This piece closes the back of a 40 x 20 mm servo case and carries the joint's second pivot. Datum: output axis x = y = 0, rear face z = 0. The case spans x -30 to 10; the seam with the metal shell is at z = 10.7.

- Inside: a 17 mm motor at x = -20.1 down to z = 1.5, and a 1 mm board flush with the seam, to be pressed forward at its margins beside (-5.5, -9) and (3, 9).
- 2 mm tapping screws: from the front at x = -28 and 8, y = ±7.75, to z = 6; from behind at x = -28 and -12.5, y = ±7.75, to z = 4.
- Shell: 1.6 mm locating holes, 1.7 deep, at (-12.5, ±7.75).
- Pivot: a horn with a 5.5 mm bore, z = -1.8 to -4.4 (the first 0.3 mm is bevelled), 90 N across, kept on by a 2 x 5 mm screw.
- Lead grommet at x = 10: neck 6.3 wide, 3.4 high, below the seam.

Dry indoor use; 30,000 a year.

Screw holes, pivot, pegs and board ledges all belong on one piece, so I mould it in PA6-GF30, parted at the seam. Walls are 1 mm and the floor 1.2 mm, which leaves 0.3 mm behind the motor.

The stub is 5.3 mm across and ends 4.7 mm behind the rear face, on a 14 mm pad. 90 N on 5.3 x 2.3 mm is only 7 MPa, so it needs no bush. The pad is cored from inside to keep its wall near the floor's 1.2 mm.

At x = -28 screws enter from both ends. The 1.6 mm holes taper open each way from mid-height, so two mould pins can meet there, and the screw tips stay 2 mm apart. Two 1.5 mm pegs enter the shell's holes. Two ledges reach 1.7 mm in from the side walls and overlap the board by 0.03 mm, so closing the case clamps it. The grommet's notch is 6 mm wide and squeezes the neck by 0.3 mm.

The part in build123d (millimetres):

```python
"""Rear cover."""

import math
from build123d import *

CASE_L = 40
CASE_W = 20
CASE_X = -10  # middle of the case, from the output axis
CASE_R = 1.2
REAR_SEAM = 10.7
EDGE_ALONG, EDGE_ACROSS = 1.3, 0.7  # bevel round the rear face
DRAFT = 0.6
WALL = 1
FLOOR = 1.2
SKIN = 0.8
RIB_W = 1
LEAD_IN, INSIDE_R = 0.3, 0.4
SCREW_SPAN_X, SCREW_SPAN_Y = 36, 15.5
CORNERS = [(CASE_X + i * SCREW_SPAN_X / 2, j * SCREW_SPAN_Y / 2) for i in (-1, 1) for j in (-1, 1)]
LOBE_R, LOBE_BLEND = 2, 1.6  # posts round the case screws
PILOT_D = 1.6
BOSS_R = 2
PEG_D, PEG_H, PEG_PLAY = 1.6, 1.4, 0.1  # locate the rear cover on the shell
PAD_D, PAD_H = 14, 1.5
PIVOT_D, PIVOT_PLAY, PIVOT_H = 5.5, 0.2, 4.7
PIVOT_PILOT_DEPTH = 5.6
DIMPLE_D, DIMPLE_PIP_D, DIMPLE_DEPTH = 2.6, 1, 0.2  # in the middle of the rear face
LEDGE_W, LEDGE_CRUSH = 1.7, 0.03  # two ledges press the board forward
BOARD_T = 1
BOARD_Z = REAR_SEAM - BOARD_T
BOARD_PEGS = [(-5.5, -6.3), (3, 6.3)]
WIRE_D = 1.4
LEAD_Z = BOARD_Z - WIRE_D / 2
GROMMET_T = 2 * (REAR_SEAM - LEAD_Z)
GROMMET_NOTCH_W = 6
MID_HOLES = [(x + SCREW_SPAN_Y, y) for x, y in CORNERS[:2]]
UP = (Align.CENTER, Align.CENTER, Align.MIN)


def polar(radius, angle):
    return radius * math.cos(angle), radius * math.sin(angle)


def level(z):
    return Plane.XY.offset(z)


def half_section(points):
    """Half a turned piece's section, from (diameter, z) corners."""
    with BuildSketch(Plane.XZ) as section:
        with BuildLine():
            Polyline([(d / 2, z) for d, z in points], close=True)
        make_face()
    return section.sketch


def case_sketch():
    with BuildSketch() as outline:
        with Locations((CASE_X, 0)):
            RectangleRounded(CASE_L, CASE_W, CASE_R)
    return outline.sketch


def room_sketch(inset=0.0):
    """The inside of the case, clear of the four screw posts."""
    with BuildSketch() as room:
        with Locations((CASE_X, 0)):
            Rectangle(CASE_L - 2 * (WALL + inset), CASE_W - 2 * (WALL + inset))
        with Locations(*CORNERS):
            Circle(LOBE_R + inset, mode=Mode.SUBTRACT)
        fillet(room.vertices(), LOBE_BLEND - inset)
    return room.sketch


def wall_boss_sketch(x, y, toward, radius=BOSS_R):
    """A boss that runs on into the wall beside it."""
    with BuildSketch() as boss:
        SlotCenterPoint(Vector(x, y) + Vector(*polar(radius, math.radians(toward))), (x, y), 2 * radius)
    return boss.sketch


def cover_blank(height):
    """A cover's outside, standing on its seam, with draft and a bevelled face."""
    with BuildPart() as blank:
        extrude(case_sketch(), height, taper=DRAFT)
        face = blank.faces().sort_by(Axis.Z)[-1]
        chamfer(face.edges(), EDGE_ACROSS, EDGE_ALONG, reference=face)
    return blank.part


with BuildPart() as room:
    extrude(level(REAR_SEAM) * room_sketch(), FLOOR - REAR_SEAM, taper=DRAFT)
    fillet(room.edges().group_by(Axis.Z)[0], INSIDE_R)
    for x, y in MID_HOLES:
        boss = level(REAR_SEAM) * wall_boss_sketch(x, y, math.copysign(90, y))
        extrude(boss, -REAR_SEAM, taper=-DRAFT, mode=Mode.SUBTRACT)
    with BuildSketch(level(BOARD_Z + LEDGE_CRUSH)):  # ledges behind the board's bare margin
        with Locations(*[(x, math.copysign(CASE_W / 2 - WALL, y)) for x, y in BOARD_PEGS]):
            Rectangle(RIB_W, 2 * LEDGE_W)
    extrude(amount=-BOARD_Z, taper=-DRAFT, mode=Mode.SUBTRACT)
    with BuildSketch(level(FLOOR)):  # cores out the pivot's pad
        Circle(PAD_D / 2 - FLOOR)
        Circle(PIVOT_D / 2, mode=Mode.SUBTRACT)
    extrude(amount=-PAD_H)
    with Locations((0, 0, FLOOR)):  # closes the pivot screw's hole
        Cylinder(PIVOT_D / 2, PIVOT_PILOT_DEPTH - PIVOT_H + SKIN - FLOOR, align=UP, mode=Mode.SUBTRACT)
with BuildPart() as cover:
    with Locations(Location((0, 0, REAR_SEAM), (180, 0, 0))):
        add(cover_blank(REAR_SEAM))
    pivot_d = PIVOT_D - PIVOT_PLAY
    revolve(half_section([
        (0, 0), (PAD_D, 0), (PAD_D, LEAD_IN - PAD_H), (PAD_D - 2 * LEAD_IN, -PAD_H), (pivot_d, -PAD_H),
        (pivot_d, LEAD_IN - PIVOT_H), (pivot_d - 2 * LEAD_IN, -PIVOT_H), (0, -PIVOT_H)]), Axis.Z)
    add(room.part, mode=Mode.SUBTRACT)
    with BuildSketch(Plane(origin=(CASE_X + CASE_L / 2, 0, REAR_SEAM), x_dir=(0, 1, 0), z_dir=(1, 0, 0))):  # the grommet's notch, flared
        Rectangle(GROMMET_NOTCH_W, GROMMET_T, align=(Align.CENTER, Align.MAX))
        Trapezoid(GROMMET_NOTCH_W + 3 * LEAD_IN, WALL, 60, rotation=180, align=(Align.CENTER, Align.MIN))
    extrude(amount=-1.5 * WALL, mode=Mode.SUBTRACT)
    with Locations(*[(x, y, REAR_SEAM) for x, y in MID_HOLES]):
        Cylinder((PEG_D - PEG_PLAY) / 2, PEG_H, align=UP)
    chamfer(cover.edges().group_by(Axis.Z)[-1], LEAD_IN)
    with BuildSketch(level(REAR_SEAM / 2)) as waist:  # case screws enter from one end, bracket screws from the other
        with Locations(*CORNERS):
            Circle(PILOT_D / 2)
    for way in (1, -1):
        extrude(waist.sketch, way * REAR_SEAM / 2, taper=-DRAFT, mode=Mode.SUBTRACT)
    with BuildSketch(level(REAR_SEAM - FLOOR)):  # deep, to core out their bosses
        with Locations(*MID_HOLES):
            Circle(PILOT_D / 2 - REAR_SEAM / 2 * math.tan(math.radians(DRAFT)))
    extrude(amount=FLOOR - REAR_SEAM, taper=-DRAFT, mode=Mode.SUBTRACT)
    with Locations((0, 0, -PIVOT_H)):
        Cylinder(PILOT_D / 2, PIVOT_PILOT_DEPTH, align=UP, mode=Mode.SUBTRACT)
    with Locations((CASE_X, 0)):
        Cylinder(DIMPLE_D / 2, DIMPLE_DEPTH, align=UP, mode=Mode.SUBTRACT)
        Cylinder(DIMPLE_PIP_D / 2, DIMPLE_DEPTH, align=UP)

result = cover.part
```
